Two small servo motors stand side by side in a robot's arm, shafts down, each driving a belt, and each needs a mount to carry it, so 3,000 mounts are needed a year. From the motor's shaft, the mount rests on four M5 pillars, 8 mm across flats, at (−30, −16), (−30, 16), (30, −10) and (30, 21) mm for one motor, and at the mirror image of these places for the other. The motor has a 40 mm square flange 6 mm thick, a 30 mm pilot and two M4 screws on a 46 mm circle at 45°; it weighs 0.6 kg, its belt pulls with up to 112 N, and it must shift 2 mm either way along x to tension the belt.

A flat plate turned over gives the mirror image, so one pattern serves both motors. It is laser cut from 4 mm S235, then tapped and zinc plated. Steel gives the M4 threads nearly six turns in that thickness, so no nuts are needed under the motor.

The plate is 76 × 50 mm. Its outline sits 2.5 mm off the shaft in y, to centre it on the uneven pillars. The four slots are 5.5 mm wide and let the plate slide 4 mm in all along x.

The pilot hole is 30.3 mm. Four M4 threads are cut on the 46 mm circle although the motor uses two, so the pair at 45° is there whichever face is up.

CAD program (FreeCAD, mm):

```python
"""Motor plate."""

import math
import FreeCAD as App
import Part
from FreeCAD import Vector

CLEAR = {3: 3.4, 4: 4.5, 5: 5.5, 6: 6.6, 8: 9}


def polar(radius, angle, centre=(0, 0)):
    return centre[0] + radius * math.cos(math.radians(angle)), centre[1] + radius * math.sin(math.radians(angle))


def bolt_circle(d, count, start=0, centre=(0, 0)):
    return [polar(d / 2, start + 360 * k / count, centre) for k in range(count)]


FRAME_40 = dict(width=40, flange=6, pilot=30, pcd=46, bolts=2, screw=4, shaft=8, reach=25, brake=26, length=102, mouth=(0, 0, 1))
PLATE = (76, 50, 4)
SLOT = 5
PLATE_SLOTS = [(-30, -16), (-30, 16), (30, -10), (30, 21)]  # one front pillar stands inside the belt, the other outside
PLATE_MOTOR_HOLES = bolt_circle(FRAME_40["pcd"], 4, 45)


def slot(x, y, separation, width, depth):
    """A slot along x, centred on x, y; separation is between the centres of its ends."""
    h, r = separation / 2, width / 2
    a, b = Vector(x - h, y - r, 0), Vector(x + h, y - r, 0)
    c, d = Vector(x + h, y + r, 0), Vector(x - h, y + r, 0)
    wire = Part.Wire([
        Part.LineSegment(a, b).toShape(),
        Part.Arc(b, Vector(x + h + r, y, 0), c).toShape(),
        Part.LineSegment(c, d).toShape(),
        Part.Arc(d, Vector(x - h - r, y, 0), a).toShape(),
    ])
    return Part.Face(wire).extrude(Vector(0, 0, depth))


def plate(outline, thickness, *holes):
    """A flat piece; each of holes is a diameter and its places."""
    cutters = [Part.makeCylinder(d / 2, thickness, Vector(x, y, 0)) for d, points in holes for x, y in points]
    return outline.cut(cutters)


width, height, thickness = PLATE
middle = (PLATE_SLOTS[0][1] + PLATE_SLOTS[-1][1]) / 2
outline = Part.makeBox(width, height, thickness, Vector(-width / 2, middle - height / 2, 0))
corners = [e for e in outline.Edges if e.BoundBox.ZLength > thickness / 2]
outline = outline.makeFillet(6, corners)
outline = outline.cut([slot(x, y, SLOT - 1, CLEAR[5], thickness) for x, y in PLATE_SLOTS])

result = plate(outline, thickness, (FRAME_40["pilot"] + 0.3, [(0, 0)]), (4, PLATE_MOTOR_HOLES))
Part.show(result)
```
